A robot's carriage has a shelf, 790 mm long, that sticks out toward the pallets, and a junction box hangs under it. The box needs a shield along the shelf's front edge against pallet corners and swinging sheets. Measured from the left end of that edge, and down from the shelf's underside, the box with its fixing lugs lies between 158 and 502 mm and hangs 90 mm deep. Its front is 35 mm behind the edge. Cables come to the box from the left, under the shelf, and have to be reached there for fitting. The shelf is 24 mm steel plate, and people step on it. Forty are needed a year.

I want a shield that also stiffens the shelf's free edge, so I stand a flat bar of S235 on edge under it and weld it on. It is 105 × 10 mm and 650 mm long, with no holes. Flat bar is stocked 100 and 120 mm wide, not 105, so this one is cut as a strip from 10 mm plate.

At 105 mm it hangs 15 mm lower than the box, so a pallet corner that comes in level meets steel first. With its 10 mm set flush with the shelf's edge, 25 mm of air remain in front of the box, and a dent doesn't reach it at once.

It starts 140 mm from the shelf's left end, just before the box's lug, and runs to the right end. The open corner at the left is where a hand gets to the cables. Standing on edge, the bar is over four times as deep as the plate above it, so it adds far more stiffness there than its weight suggests.

The part in build123d (millimetres):

```python
"""Shelf skirt."""

import math
from collections import namedtuple
from functools import cache
from types import SimpleNamespace as Sizes
from build123d import *

DECK = Sizes(x=770, near=-614, far=495, notch=-525, shelf=(-460, 330), shelf_y=-800, bore=110, plug=(-120, -640))
RIM = Sizes(t=10, h=45, skirt=105, thick=12, skirt_from=-320)
CUT = Mode.SUBTRACT


def drill(*patterns):
    """Cuts each pattern of holes; a drilled hole ends in the drill's point."""
    for holes in (holes for holes in patterns if holes.spots):
        r, mouth = holes.d / 2, holes.tap / 2
        point = [(r, holes.depth), (0, holes.depth + (0 if holes.kind == "flat" else r / math.tan(math.radians(59))))]
        upper = {"tap": [(mouth, 0), (mouth, holes.thread), (r, holes.thread)], "sink": [(mouth, 0), (r, mouth - r)]}
        upper["ream"] = upper["tap"] if holes.thread < holes.depth else [(mouth, 0), (mouth, holes.depth)]
        with Locations(*(Plane(spot, z_dir=holes.along) for spot in holes.spots)):
            add(turned((0, 0), *upper.get(holes.kind, [(r, 0)]), *point), mode=CUT)


def turn(profile, plane=Plane.XY, mode=Mode.ADD):
    """Revolves a profile of (radius, height) about the plane's normal."""
    with BuildSketch(Plane(plane.origin, plane.x_dir, -plane.y_dir)) as half:
        Polygon(*profile, align=None)
    revolve(half.sketch, Axis(plane.origin, plane.z_dir), mode=mode)


@cache
def turned(*profile):
    with BuildPart() as piece:
        turn(profile)
    return piece.part


Bar = namedtuple("Bar", "kind w h length wall r", defaults=(0, 0))


def sawn(bar, *patterns):
    """A length of stock along x, its middle at the origin; w lies along y. An angle has its corner on the axis."""
    w, h, wall = bar.w, bar.h, bar.wall
    with BuildPart() as piece:
        with BuildSketch(Plane.YZ):
            if bar.kind == "rect":
                Rectangle(w, h)
            elif bar.kind == "angle":
                Polygon((0, 0), (w, 0), (w, wall), (wall, wall), (wall, h), (0, h), align=None)
            elif bar.kind == "tube":
                Circle(w / 2)
                Circle(w / 2 - wall, mode=CUT)
            else:
                RectangleRounded(w, h, bar.r)
                RectangleRounded(w - 2 * wall, h - 2 * wall, bar.r - wall, mode=CUT) if bar.r > wall else Rectangle(w - 2 * wall, h - 2 * wall, mode=CUT)
        extrude(amount=bar.length / 2, both=True)
        drill(*patterns)
    return piece.part


RIM_BARS = Sizes(far=Bar("rect", RIM.t, RIM.h, 2 * DECK.x), right=Bar("rect", RIM.t, RIM.h, DECK.far - RIM.t - DECK.near - RIM.thick), left=Bar("rect", RIM.t, RIM.h, DECK.far - RIM.t - DECK.notch),
                 skirt=Bar("rect", RIM.thick, RIM.skirt, DECK.x - DECK.shelf[1]), shelf=Bar("rect", RIM.t, RIM.skirt, DECK.shelf[1] - RIM.skirt_from))

result = sawn(RIM_BARS.shelf)
```
